An inductive sensor tells the control when a small carriage is at the rear end of its travel. This part is what the sensor sees.

- It sits on an aluminium bracket, held by two M3 button-head screws 9 apart along the travel. Datum: midway between them.
- Sensor: M8, looks down, 2 mm range on steel. Its face is 2 mm above the bracket.
- Sensor axis: 5.5 to the right of the screws, but it may stray 2.9 either way. At the end stop it is 12 behind the datum.
- The signal should come about 3 mm before the stop.
- Walls rise 3.5 to the left and 14.25 to the right of the screws.
- Dry, inside a lab machine.
- 100 a year.

The bracket is aluminium, on which an inductive sensor reaches less far, so the flag is mild steel, zinc plated. At 1 mm thick it leaves a 1 mm gap, half the sensor's range.

It is 16 mm wide, from 3.5 left to 12.5 right of the screws. The 8 mm sensor face, strayed fully to the right, ends at 5.5 + 2.9 + 4 = 12.4 mm and is still covered. The right-hand wall stays 1.75 mm away. The left edge lies against the left-hand wall with no gap; the screws have 0.2 mm of play all round in their holes, so a flag cut slightly wide still goes in, a little further to the right.

The flag is 30 mm long, so its rear edge lies 15 mm behind the datum and reaches the sensor's axis 3 mm before the stop. The screw heads are taller than the gap. With the sensor in its nominal place they stop 2.4 mm short of it. It is a flat laser-cut blank with two 3.4 mm holes.

The model, in build123d:

```python
"""Y home flag. The origin lies on its underside, 3.5 to the right of the point midway between the screws; y points to the rear."""

from build123d import *

DOWN = (Align.CENTER, Align.CENTER, Align.MAX)
RIGHT = (1, 0, 0)
REAR = (0, 1, 0)
ABOVE = (0, 0, 1)
BELOW = (0, 0, -1)
CLEAR = {3: 3.4, 4: 4.5, 5: 5.5, 6: 6.6}
SEAT_T = 7
Y_LUG_L = 30
Y_LUG_SCREWS_Y = (-4.5, 4.5)
Y_FLAG_W, Y_FLAG_T = 16, 1


def facing(point, way, x=None):
    """A place whose z points the given way."""
    return Location(Plane(origin=point, z_dir=way, x_dir=x or (REAR if abs(way[0]) == 1 else RIGHT)))


def drill(d, depth, places, way=ABOVE):
    """Holes sunk into the face that looks the given way."""
    with Locations(*[facing(p, way) for p in places]):
        Cylinder(d / 2, depth, align=DOWN, mode=Mode.SUBTRACT)


Y_LUG_HOLES = [(-SEAT_T / 2, y) for y in Y_LUG_SCREWS_Y]

with BuildPart() as flag:
    with BuildSketch():
        with Locations((Y_FLAG_W / 2 - SEAT_T, 0)):
            RectangleRounded(Y_FLAG_W, Y_LUG_L, 1)
    extrude(amount=Y_FLAG_T)
    drill(CLEAR[3], Y_FLAG_T, Y_LUG_HOLES, BELOW)

result = flag.part
```
